A robot's gripper picks single pieces of cloth off a table. Its two jaws carry identical fingers, and a robot has two grippers: 400 fingers a year, plus spares, for they wear and break.

The fingers meet at x = 0; z = 0 is the top of the jaw's pad.

- A metal tab stands on the jaw: x from 4 to 13, y from 0.25 to 7.25, up to z = 16. Two M3 threads run through it along x, at y = 3.75, z = 6.5 and 12.5.
- Screw heads 2 high, on the other jaw's pad, lie under the finger when the jaws are closed.
- A bought touch pad, 12 wide, 29 long and 1 thick, forms the gripping face and ends 1 below the tip at z = 56. Its thin lead must get down to the jaw without hanging in the cloth.

The fingers pinch with 40 N at the tip. They should be easy to see, and slide under the edge of a cloth.

The finger has a pocket, a taper and a crooked lead channel, so it is sintered from PA12. Spares come from the same file, and orange makes them easy to see.

The face lies at x = 1, so that the 1 mm pad meets its twin at x = 0. From 21 thick and 24 wide at the root it tapers to 4 by 16 at the tip, which slides under cloth. It starts at z = 2.4, clear of the screw heads.

A pocket fits over the tab with 0.3 to spare. Two M3 screws pull a 4 mm web against the tab's back; both heads share one slot, as they stand only 6 apart. The pinch pulls the upper screw with about 180 N. Above the pocket bending stays under 2 MPa.

The pad's lead runs in a Ø2 channel inside the finger.

The part in CadQuery (millimetres):

```python
"""Finger."""

import cadquery as cq

CLEAR = {2: 2.4, 2.5: 2.9, 3: 3.4, 4: 4.5, 5: 5.5, 6: 6.6, 8: 9}
HEAD_D = {2: 3.8, 2.5: 4.5, 3: 5.5, 4: 7, 5: 8.5, 6: 10, 8: 13}  # ISO 4762
PRINT_GAP = 0.3
GRIP_TOP = 78
CARRIAGE_TOP = 8
JAW_FROM, JAW_WIDE, JAW_DEEP, JAW_PAD, JAW_TOP, JAW_GAP, FINGER_HOLES = 4, 9, 7, 6, 108, 0.25, (98.5, 104.5)
FINGER_ROOT, FINGER_TIP, FINGER_THICK, FINGER_WIDE, PAD, PAD_LEAD = GRIP_TOP + CARRIAGE_TOP + JAW_PAD + 2.4, 148, 22, 24, 1, (4, -4)


def block(x0, x1, y0, y1, z0, z1):
    return cq.Workplane("XY", origin=(x0, y0, z0)).box(x1 - x0, y1 - y0, z1 - z0, centered=False)


def make_finger():
    """Its flat face, under the touch pad, looks toward -x. The top of the jaw's pad lies at z = 92 here."""
    sections = [
        cq.Sketch()
        .rect(thick - PAD, wide)
        .vertices()
        .fillet(1.5)
        .reset()
        .moved(cq.Location(((PAD + thick) / 2, 0, z)))
        .wires()
        .val()
        for z, thick, wide in (
            (FINGER_ROOT, FINGER_THICK, FINGER_WIDE),
            (112, FINGER_THICK - 2, FINGER_WIDE),
            (132, 13, FINGER_WIDE - 3),
            (FINGER_TIP, 5, FINGER_WIDE - 8),
        )
    ]
    finger = cq.Workplane(obj=cq.Solid.makeLoft(sections))
    finger = finger.cut(
        block(JAW_FROM - PRINT_GAP, JAW_FROM + JAW_WIDE, JAW_GAP - PRINT_GAP, JAW_GAP + JAW_DEEP + PRINT_GAP, FINGER_ROOT, JAW_TOP + 0.5)
    )
    screw_y = JAW_GAP + JAW_DEEP / 2
    finger = finger.cut(
        cq.Workplane("YZ", origin=(JAW_FROM, 0, 0))
        .pushPoints([(screw_y, z) for z in FINGER_HOLES])
        .circle(CLEAR[3] / 2)
        .extrude(30)
    )
    head = HEAD_D[3] + 0.4
    finger = finger.cut(  # one recess for both heads
        cq.Workplane("YZ", origin=(JAW_FROM + JAW_WIDE + 4, 0, 0))
        .center(screw_y, sum(FINGER_HOLES) / 2)
        .slot2D(FINGER_HOLES[1] - FINGER_HOLES[0] + head, head, 90)
        .extrude(FINGER_THICK)
    )
    finger = finger.cut(cq.Workplane("XY", origin=(*PAD_LEAD, FINGER_ROOT)).circle(1).extrude(30))  # the pad's lead
    return finger.cut(cq.Workplane("YZ", origin=(0, PAD_LEAD[1], FINGER_ROOT + 29)).circle(1).extrude(PAD_LEAD[0] + 1))


result = make_finger()
```
